A hand-held pipette controller draws and delivers air with a small crank-driven pump. We need the flexible wall between its moving rod and its air chamber.

Measure from the pump's axis, with z = 0 at the lower clamping plane.
- Outer edge: a ledge at z = 0, from 16.6 to 19.9 mm diameter, under a flat plate at z = 1.2 with a 16.6 mm opening.
- Inner edge: the rod's 9.4 mm disc at z = 0, with a 6.6 mm spigot 1.2 mm high, under a flat 9.4 mm clamp plate.
- Between disc and bore, 3.8 mm is free below z = 0, down to the motor.

The rod moves 1.15 mm up and down from there, 1750 times a minute, for eight hours a charge. It leans 4° each way, and only this piece centres its head. Each stroke must move 0.28 ml. The chamber works at up to 80 mbar of suction or pressure, 0.2 bar at worst. The motor is a small 3 V one, so flexing must cost little force. Humid air without liquid, 10 to 35 °C; 20,000 a year.

The wall has to flex 840,000 times a charge (1750 x 60 x 8) and seal at both edges, so I press it in one piece from soft silicone, about 40 Shore A.

Each edge is a bead 1.1 mm wide and 1.5 mm high. The 1.2 mm clamping gaps squeeze it by 20%, which makes the seal without separate rings. The mould parts at mid-skin, so flash falls on the beads' sides and not on their sealing faces.

Between the beads a 0.5 mm skin hangs in a half-round roll of 1.6 mm outer radius. It bends as the rod moves. A flat skin across the 3.6 mm gap would have to stretch 5% at each end of the stroke. The roll is 3.2 mm wide, which leaves 0.2 mm to the disc and to the bore.

At 0.2 bar of pressure the roll carries about 0.02 MPa x 1.35 / 0.5 = 0.05 MPa; whether the same suction folds it upward is to be tested.

With a mean radius of 6.5 mm it sweeps 133 mm² x 2.3 mm = 0.31 ml, so some give in the roll is allowed for.

The model, in CadQuery:

```python
"""Diaphragm. Here z = 0 is at mid-skin, 0.6 mm above the lower clamping plane when clamped."""

import cadquery as cq

DIAPHRAGM_R = 9.6
HOLE_R = 3.5
BEAD_W = 1.1
BEAD_H = 1.5
ROLL_R = 1.6
SKIN = 0.5
CYLINDER_R = 8.3
DISC_R = 4.7

mid, top = (DISC_R + CYLINDER_R) / 2, SKIN / 2
bead = BEAD_H / 2
inner, outer = HOLE_R + BEAD_W, DIAPHRAGM_R - BEAD_W
roll_in = ROLL_R - SKIN

result = (
    cq.Workplane("XZ")  # a thin roll of 40 Shore A between two beads: 0.35 N a mm
    .moveTo(HOLE_R, -bead)
    .lineTo(inner, -bead)
    .lineTo(inner, -top)
    .lineTo(mid - ROLL_R, -top)
    .threePointArc((mid, -top - ROLL_R), (mid + ROLL_R, -top))
    .lineTo(outer, -top)
    .lineTo(outer, -bead)
    .lineTo(DIAPHRAGM_R, -bead)
    .lineTo(DIAPHRAGM_R, bead)
    .lineTo(outer, bead)
    .lineTo(outer, top)
    .lineTo(mid + roll_in, top)
    .lineTo(mid + roll_in, -top)
    .threePointArc((mid, -top - roll_in), (mid - roll_in, -top))
    .lineTo(mid - roll_in, top)
    .lineTo(inner, top)
    .lineTo(inner, bead)
    .lineTo(HOLE_R, bead)
    .close()
    .revolve(360, (0, 0, 0), (0, 1, 0))
)
```
